Where the mains cord enters a waffle maker, a pull must not reach the electrical joints. This part presses the cord against a fixed saddle. The same part also holds a sleeve of leads elsewhere in the compartment.

Datum: the flat ends of two bosses, 18 mm apart, each with a pilot hole for a 2.9 mm tapping screw driven from below.

- The cord is 7.5 mm across and passes midway between the bosses; its saddle is 6 mm above the datum.
- The sleeve of leads is 6 mm across; its saddle is 5 mm above the datum.
- The cord must hold against 150 N for a minute.
- Room: 30 mm along the line of the bosses, 11 mm across it, and 8 mm below the datum, screw heads included.
- Warm, dry compartment with mains splices, so the part must not feed a fire.

200,000 a year, two in each product.

The saddles do the shaping, so the clamp can be a plain flat bar that fits both places. Against the bosses it leaves 6 mm for the 7.5 mm cord and 5 mm for the 6 mm sleeve, a squeeze of 1.5 and 1 mm.

With friction of about 0.5 on both sides of the cord, a 150 N pull needs about 150 N of squeeze. Over the 18 mm between screws, a bar 8 mm wide and 4 mm thick then sees 150 × 18 / 4 × 6 / (8 × 4²) ≈ 32 MPa. Glass-filled PBT carries that easily and holds its squeeze better than an unfilled plastic, and a V0 grade does not feed a fire. The friction is an assumption, so the pull has to be tested.

The bar is 26 mm long with round corners and two 3.4 mm clearance holes. With 2.4 mm screw heads it takes 6.4 of the 8 mm below. It is injection moulded with a straight pull.

The model, in OpenSCAD:

```openscad
// Cord clamp.

$fn = 96;

CLAMP_PITCH = 18;
CLAMP_T = 4;
TAPPING_CLEAR = 3.4;
SIDES = [1, -1];

eps = 0.01;

// Cored holes: d across at z0, growing by the draft down toward z1.
module cored_holes(places, d, z0, z1, draft = 2) {
    height = z0 - z1;
    slope = tan(draft);
    for (p = places)
        translate([p[0], p[1], z1 - eps])
            cylinder(h = height + 2 * eps,
                     r1 = d / 2 + (height + eps) * slope,
                     r2 = d / 2 - eps * slope);
}

// A drafted block: w by l at z0, growing toward z1, with corners of radius r at z0.
module block(x, y, w, l, z0, z1, draft = 1, r = 1) {
    height = z1 - z0;
    translate([x, y, z0])
        hull()
            for (sx = SIDES, sy = SIDES)
                translate([sx * (w / 2 - r), sy * (l / 2 - r), 0])
                    cylinder(h = height, r1 = r, r2 = r + height * tan(draft));
}

module clamp() {
    difference() {
        block(0, 0, CLAMP_PITCH + 8, 8, -CLAMP_T, 0, 1, 3);
        cored_holes([for (s = SIDES) [s * CLAMP_PITCH / 2, 0]], TAPPING_CLEAR, 0, -CLAMP_T);
    }
}

clamp();
```
